A slewing crane's column has two upright 12 mm side plates, 105 mm apart inside, welded to a flat foot flange. This part ties them together at the rear, so that they don't lean or twist under a slewing torque of up to 1280 N m. Measured from the slew axis and the flange's top, the side plates' rear edges stand 88 mm behind the axis up to 155 mm high, then lean back to 207 mm at 487 mm. Nothing may project behind them, as ballast slides in there. Between the plates a 70 mm cylinder pivots 15 mm behind the axis and 55 mm up, and leans back by as much as 8 degrees. One is needed per crane, 60 a year.

Two plates joined only at their foot would lean like a parallelogram; a web between their rear edges makes a channel of them. I cut it from 6 mm S355, 105 mm wide, and weld it to both plates and to the flange. It can't be flat: a wall straight up at the lower edge's distance would meet the leaning cylinder about 210 mm above the flange. So it stands upright for 155 mm, 78 mm behind the axis, and then leans back by 20 degrees to a height of 475 mm, parallel to the side plates' edges. At the bend the cylinder still passes with about 8 mm to spare. The web lies some 10 mm inside the rear edges, which leaves a corner for the weld and keeps it out of the ballast's way. One fold with 15 mm inside radius replaces a welded joint between two plates.

The part in CadQuery (millimetres):

```python
"""Column back, in side view: x points forward from the slew axis, y up from the floor, with the flange's top at y = COLUMN_Z = 285; z = 0 is midway between the side plates."""

import math
import cadquery as cq

DECK_Z = 215
DECK_T = 20
DECK_SEAT = 2
FLANGE_SEAT = 3
RING_Z = DECK_Z + DECK_T - DECK_SEAT
RING_H = 30
RING_STEP = 5
FLANGE_Z = RING_Z + RING_STEP + RING_H
FLANGE_T = 20
COLUMN_Z = FLANGE_Z - FLANGE_SEAT + FLANGE_T
COLUMN_GAP = 105
BACK_T = 6
COLUMN_BACK = [(-192, 760), (-78, 440), (-78, COLUMN_Z)]


def make_column_back():
    top, fold, foot = COLUMN_BACK
    lean = math.atan2(fold[0] - top[0], top[1] - fold[1])
    inner_top = (top[0] + BACK_T * math.cos(lean), top[1] + BACK_T * math.sin(lean))
    inner_fold = (fold[0] + BACK_T, fold[1] + BACK_T * math.tan(lean / 2))
    inner_foot = (foot[0] + BACK_T, foot[1])
    return (
        cq.Workplane("XY")
        .polyline([top, fold, foot, inner_foot, inner_fold, inner_top])
        .close()
        .extrude(COLUMN_GAP / 2, both=True)
        .edges(cq.selectors.NearestToPointSelector((*fold, 0)))
        .fillet(15)
        .edges(cq.selectors.NearestToPointSelector((*inner_fold, 0)))
        .fillet(15 + BACK_T)
    )


result = make_column_back()
```
